This plate bolts a compliant wrist to its robot. It carries a lock cylinder and three leaning spring pads. Datum: the cylinder's joint face, z = 0, robot upward, first pad at 0°.

- Robot face at z = 11. On a 70 mm circle: M5 wire inserts (5 mm long) at 75°, 195°, 315°; M5 through holes at 60°, 180°, 300°; 5 mm dowels at 30°, 210°.
- Cylinder: 56 mm flange; 19.94 mm neck, 3.5 mm high; M4 threads on a 37 mm circle at 58°, 178°, 298°; 3 mm dowel at 152°.
- Pads at 0°, 120°, 240°: 18 mm ends centred at radius 39.9 mm, z = 5.9, leaning 4.5° inward going down. Each has an M3 thread and a 2.5 mm dowel, 1.5 mm proud, 5.7 mm outward.
- A 43.5 mm disc at z = 4 to 9.5 enters from above. Its legs, at 105°, 225°, 345°, lie between 33 and 43.5 mm diameters, 44° wide outside. Disc and legs move up to 3.64 mm sideways, at the full tilt of 1°, where the disc's rim dips 0.41 mm. Push and pull move them at most 0.5 mm up and down, to stops on the cylinder. Tilt, push and pull come one at a time.
- Push 2,646 N, pull 264 N.
- 500 a year.

The plate needs stiffness at low mass, accurate bores and three tilted seats. I turn it from 6061-T6, then mill, drill and anodise it black.

- The outer plate is 98.5 mm across and 7 mm thick. At each pad that gives a 1.9 mm seat, 1.6 mm under the M3 head and room to sink the 3 mm head. The seats are cut on an angle plate.
- A 56 mm hub reaches down to the cylinder. Its 20 mm bore centres the neck; the 3.1 mm dowel hole only sets the angle, so the two don't fight.
- The disc's recess is undercut to 51.3 mm, which gives 3.9 mm all round. Its mouth is 47.5 mm, so the disc still drops in. The floor lies 0.8 mm under the disc.
- Three slots follow the legs' outline with the same 3.9 mm of room.
- Countersinks in the 3.2 mm floor keep the M4 heads out of the disc's way.

The part in build123d (millimetres):

```python
"""Robot plate. z = 0 is the face that the cylinder is screwed to; the first pad is on +X.
Heights named Z_ are measured from the wrist's tool face, 39 below that z = 0.
"""

import math
from build123d import *

PLATE_D = 98.5
PLATE_T = 7
HEIGHT = 50
EDGE, LEAD = 0.3, 0.5  # broken edges and lead-ins
Z_UNDER = HEIGHT - PLATE_T  # underside of the robot plate
THIRDS = (0, 120, 240)
M3_CLEAR = 3.4
M3_BORE = 6.1
M4_CLEAR = 4.5
M4_SINK = 9.2
MOUNT_PCD = 70
INSERT_AT, CLEAR_AT, DOWEL_AT = 75, 60, 30
M5_CLEAR = 5.3
INSERT_D = 6
DOWEL_D = 5
BURR = 0.2  # chamfer of a screw hole
PAD_R = 38.3  # pitch radius at half height
PAD_LEAN = 4.5
SHIMS = 21
SHIM_PITCH = 1.2
SHIM_T = 0.45
LAYER_T = SHIM_PITCH - SHIM_T
STACK = SHIMS * SHIM_PITCH + LAYER_T
END_D = 18
END_T = 7
PAD_L = STACK + 2 * END_T
PAD_SEAT_D = END_D + 0.2
PAD_GRIP = 1.6  # plate under the pad screw's head
PEG_R = 5.7
PEG_HOLE, PEG_DEPTH = 2.7, 2  # in the plates
DISC_D, DISC_SUNK = 43.5, 1.5
DISC_T = 5.5
LEG_BORE = 33
LEG_AT = -15
LEG_OUTER, LEG_INNER = 22, 13  # half angles of a leg
Z_DISC_TOP = HEIGHT - DISC_SUNK
Z_DISC = Z_DISC_TOP - DISC_T
FIRST_LEG = 60  # from the middle of the gap between two legs to the next leg
WINDOW_AT = LEG_AT + FIRST_LEG  # middle of such a gap; the cylinder's screws and dowel are counted from it
OPENING_D = 47.5
LIP_T = 1.1  # the disc passes under this lip at full tilt
SWAY = 3.9  # room round disc and legs, which move 3.64 at full tilt
FLOOR_GAP = 0.8  # under the disc, whose rim dips 0.41 at full tilt
UNDERCUT_D = DISC_D + 2 * SWAY
FLANGE_D = 56
Z_FLOOR = Z_DISC - FLOOR_GAP
Z_JOINT = 39  # cylinder meets robot plate
NECK_D = 20
BODY_PCD, BODY_SCREW_AT = 37, 13
KEY_HOLE = 3.1  # in the robot plate; the neck alone centres
KEY_AT = THIRDS[1] - BODY_SCREW_AT
UP = (Align.CENTER, Align.CENTER, Align.MIN)
DOWN = (Align.CENTER, Align.CENTER, Align.MAX)
FLIP = Rot(180, 0, 0)


def polar(radius, angle):
    return radius * math.cos(math.radians(angle)), radius * math.sin(math.radians(angle))


def ring_of(pcd, first, count=3):
    """Centres of evenly spaced holes."""
    return [polar(pcd / 2, first + k * 360 / count) for k in range(count)]


def pad_frame(angle):
    """Middle of a pad, above the tool face: Z along the pad, X outward."""
    return Rot(0, 0, angle) * Pos(PAD_R, 0, HEIGHT / 2) * Rot(0, PAD_LEAN, 0)


def half_section(corners, base=0):
    """Half section of a turned piece from (diameter, z) or (diameter, z, chamfer) corners; the height base becomes z = 0."""
    with BuildSketch(Plane.XZ) as section:
        Polygon(*[(c[0] / 2, c[1] - base) for c in corners], align=None)
        for d, z, size in (c for c in corners if len(c) == 3):
            chamfer(section.vertices().sort_by_distance((d / 2, z - base, 0))[0], size)
    return section.sketch


def leg_outline(sway=0):
    """Section of the disc's leg, drawn on +X, or of the slot that leaves it that much room."""
    outer, inner = DISC_D / 2, LEG_BORE / 2
    with BuildSketch() as leg:
        with BuildLine():
            ThreePointArc(polar(outer, -LEG_OUTER), (outer, 0), polar(outer, LEG_OUTER))
            Line(polar(outer, LEG_OUTER), polar(inner, LEG_INNER))
            ThreePointArc(polar(inner, LEG_INNER), (inner, 0), polar(inner, -LEG_INNER))
            Line(polar(inner, -LEG_INNER), polar(outer, -LEG_OUTER))
        make_face()
        if sway:
            offset(amount=sway)
    return leg.sketch


def three_times(sketch, first):
    with BuildSketch() as pattern:
        with PolarLocations(0, 3, first):
            add(sketch)
    return pattern.sketch


INSERT_HOLES, CLEAR_HOLES, DOWEL_HOLES = ring_of(MOUNT_PCD, INSERT_AT), ring_of(MOUNT_PCD, CLEAR_AT), ring_of(MOUNT_PCD, DOWEL_AT, 2)
MOUNT_HOLES = ((INSERT_HOLES, INSERT_D, BURR), (CLEAR_HOLES, M5_CLEAR, BURR), (DOWEL_HOLES, DOWEL_D, EDGE))
END_PLACES = [Pos(0, 0, -PAD_L / 2), Pos(0, 0, PAD_L / 2) * FLIP]  # tool side, robot side


def pad_seat_mouths(z):
    """Where the three pads' axes pass through a plate's inner face."""
    return ring_of(2 * (PAD_R + (z - HEIGHT / 2) * math.tan(math.radians(PAD_LEAN))), 0)


def pad_seat_cutter():
    """What a pad's seat takes out of a plate: the seat at z = 0, and beneath it the dowel's hole and the screw's."""
    with BuildPart() as cutter:
        Cylinder(PAD_SEAT_D / 2, END_T / 2, align=UP)
        Cylinder(M3_CLEAR / 2, PAD_GRIP, align=DOWN)
        with Locations((0, 0, -PAD_GRIP)):
            Cylinder(M3_BORE / 2, PLATE_T, align=DOWN)
        with Locations((PEG_R, 0)):
            Cylinder(PEG_HOLE / 2, PEG_DEPTH, align=DOWN)
            Cone(PEG_HOLE / 2, PEG_HOLE / 2 + BURR, BURR, align=DOWN)
    return cutter.part


top, floor = HEIGHT - Z_JOINT, Z_FLOOR - Z_JOINT
section = half_section([
    (NECK_D, Z_JOINT, LEAD), (FLANGE_D, Z_JOINT, EDGE), (FLANGE_D, Z_UNDER), (PLATE_D, Z_UNDER, EDGE), (PLATE_D, HEIGHT, EDGE),
    (OPENING_D, HEIGHT, EDGE), (OPENING_D, HEIGHT - LIP_T), (UNDERCUT_D, HEIGHT - LIP_T), (UNDERCUT_D, Z_FLOOR), (NECK_D, Z_FLOOR, EDGE)], Z_JOINT)
slots, seat = three_times(leg_outline(SWAY), LEG_AT), pad_seat_cutter()
with BuildPart() as plate:
    revolve(section, Axis.Z)
    extrude(slots, amount=floor, mode=Mode.SUBTRACT)
    for centres, d, lead in MOUNT_HOLES:
        with Locations(Plane.XY.offset(top)), Locations(*centres):
            CounterSinkHole(d / 2, d / 2 + lead, PLATE_T, 90)
    with Locations(Plane.XY.offset(floor)), Locations(*ring_of(BODY_PCD, WINDOW_AT + BODY_SCREW_AT)):
        CounterSinkHole(M4_CLEAR / 2, M4_SINK / 2, floor, 90)
    with Locations(Pos(polar(BODY_PCD / 2, WINDOW_AT + KEY_AT)) * FLIP):
        CounterSinkHole(KEY_HOLE / 2, KEY_HOLE / 2 + EDGE, floor, 90)
    with Locations(*[Pos(0, 0, -Z_JOINT) * pad_frame(a) * END_PLACES[1] for a in THIRDS]):
        add(seat, mode=Mode.SUBTRACT)
    with Locations(Plane.XY.offset(Z_UNDER - Z_JOINT)), Locations(*pad_seat_mouths(Z_UNDER)):
        Cone(PAD_SEAT_D / 2 + EDGE, PAD_SEAT_D / 2 - EDGE, 2 * EDGE, align=UP, mode=Mode.SUBTRACT)

result = plate.part
```
